Each rotor of an outdoor toy quadcopter needs a shaft that turns at up to 5,200 rpm, takes 0.55 N of upward pull and about 0.6 N sideways from the gear teeth, and stands damp grass. Along its axis, from the lower bearing's underside at z = 0, it runs in two bronze bushes of 2 mm bore at z = 0 to 3 and 7.5 to 10.5; the lower one's underside is flat from 2.3 to 5 mm across and may take the pull. A plastic gear with a 1.88 mm bore, 8 mm deep, is pressed on from above until it meets the upper bush at z = 10.5, its thick hub reaching to z = 15.5, and 0.2 mm of end play must remain whatever the shaft's length tolerance; we need 400,000 a year.

In this number a pin headed from wire beats a turned one, and the same blow can draw down its end. Stainless 304 stands the damp. Centreless grinding brings it to 1.96 mm, 0.04 mm under the bushes' bore.

The head is 3.4 mm across and 0.8 mm thick. It bears on 4.9 mm² of the lower bush, so the pull makes only 0.55 / 4.9 = 0.11 MPa.

Under the head the shaft is 18.3 mm long: 0.2 mm of play, 10.5 mm through the bearings, 4.4 mm of grip in the gear's hub and 3.2 mm of pilot. The grip is 0.08 mm over the gear's bore and gets a rolled knurl. Rolling raises crests, and this end must pass up through both bushes, so the knurl is rolled before the grinding, which takes its crests down to 1.96 mm. The pilot is 1.84 mm, so it enters freely and lines the gear up before the press begins.

The end stops 0.4 mm short of the bore's floor. A feeler under the head therefore sets the play during pressing, and length errors don't reach it.

CAD program (build123d, mm):

```python
"""Gear shaft. Its z = 0 is the head's upper face, which hangs 0.2 mm below the lower bush's underside."""

from build123d import *

PARTING_Z = 26  # underside of the upper bush's flange; this and TUBE_Z, the top of the lower one's, are heights in the whole drone
BUSH_FLANGE_H = 0.5
TUBE_Z = 16.5
SHAFT_D = 1.96
SHAFT_HEAD_D = 3.4
SHAFT_HEAD_H = 0.8
SHAFT_KNURL = 4.4
SHAFT_PILOT_D, SHAFT_PILOT = 1.84, 3.2  # the shaft's end guides the gear on, and runs on above its thick hub
END_PLAY = 0.2  # set by a feeler fork under the shaft's head, while the gear is pressed down onto the upper bush
SHAFT_Z = TUBE_Z - BUSH_FLANGE_H - END_PLAY
SHAFT_H = PARTING_Z + BUSH_FLANGE_H + SHAFT_KNURL + SHAFT_PILOT - SHAFT_Z

r, head, pilot, step = SHAFT_D / 2, SHAFT_HEAD_D / 2, SHAFT_PILOT_D / 2, SHAFT_H - SHAFT_PILOT
with BuildPart() as shaft:  # the knurl under the gear is rolled but not drawn
    with BuildSketch(Plane.XZ):
        Polygon((0, -SHAFT_HEAD_H), (head - 0.2, -SHAFT_HEAD_H), (head, 0.2 - SHAFT_HEAD_H), (head, 0), (r, 0), (r, step - 0.2), (pilot, step), (pilot, SHAFT_H - 0.3), (pilot - 0.1, SHAFT_H), (0, SHAFT_H), align=None)
    revolve(axis=Axis.Z)

result = shaft.part
```
